A vertical slide carries sampling needles. Reflective optical sensors must see it at the top and at the bottom of its stroke. Design the target they look at; one goes on the slide's upper face and one, inverted, on its lower face.

- Fixing: one M3 tapped hole in the slide's face, 10 mm behind the target's front surface.
- Sensor: 16 mm wide, looking horizontally at the target from 3 mm away.
- Sensor centre: 10 mm beyond the slide's face at the top, 8 mm at the bottom.
- At the bottom of the stroke the tower's floor is 12 mm from the slide's face.
- Width available: 20 mm.
- No load but its own weight; the slide moves at 20 mm/s.
- Yearly need: 120.

A reflective sensor needs a pale, flat face at a fixed distance. A small angle does this: 1.5 mm aluminium 5052, laser cut, bent once and coated white so that it reflects well.

The upright is 11 mm high. That covers the sensor's centre at both ends, 10 and 8 mm out, and still stops 1 mm short of the tower's floor at the bottom. One height therefore serves both places, and the same part is simply turned over.

It is 16 mm wide, like the sensor. The foot is 16 mm long with a 3.4 mm hole 10 mm behind the front face, which puts that face 3 mm from the sensor. One screw is enough for a part that carries no load.

CAD program (FreeCAD, mm):

```python
"""Sensor flag."""

import math

import FreeCAD as App
import Part
from FreeCAD import Vector

FLAG = (16, 16, 11)
FLAG_T = 1.5
FLAG_HOLE_Y = 10
CLEARANCE = {2.5: 2.9, 3: 3.4, 4: 4.5, 5: 5.5, 6: 6.6}


def make_sensor_flag():
    """Stands before a limit sensor at one end of the lift's stroke."""
    width, depth, height = FLAG
    x = -width / 2
    t = FLAG_T
    r = t  # inside radius of the bend
    c = r + t  # outside radius, and the bend's centre in y and z
    outer_mid = c - c * math.sqrt(0.5)
    inner_mid = c - r * math.sqrt(0.5)

    outline = Part.Wire([
        Part.LineSegment(Vector(x, 0, height), Vector(x, 0, c)).toShape(),
        Part.Arc(Vector(x, 0, c), Vector(x, outer_mid, outer_mid), Vector(x, c, 0)).toShape(),
        Part.LineSegment(Vector(x, c, 0), Vector(x, depth, 0)).toShape(),
        Part.LineSegment(Vector(x, depth, 0), Vector(x, depth, t)).toShape(),
        Part.LineSegment(Vector(x, depth, t), Vector(x, c, t)).toShape(),
        Part.Arc(Vector(x, c, t), Vector(x, inner_mid, inner_mid), Vector(x, t, c)).toShape(),
        Part.LineSegment(Vector(x, t, c), Vector(x, t, height)).toShape(),
        Part.LineSegment(Vector(x, t, height), Vector(x, 0, height)).toShape(),
    ])
    flag = Part.Face(outline).extrude(Vector(width, 0, 0))

    hole = Part.makeCylinder(CLEARANCE[3] / 2, t + 2, Vector(0, FLAG_HOLE_Y, -1))
    return flag.cut(hole)


result = make_sensor_flag()
Part.show(result)
```
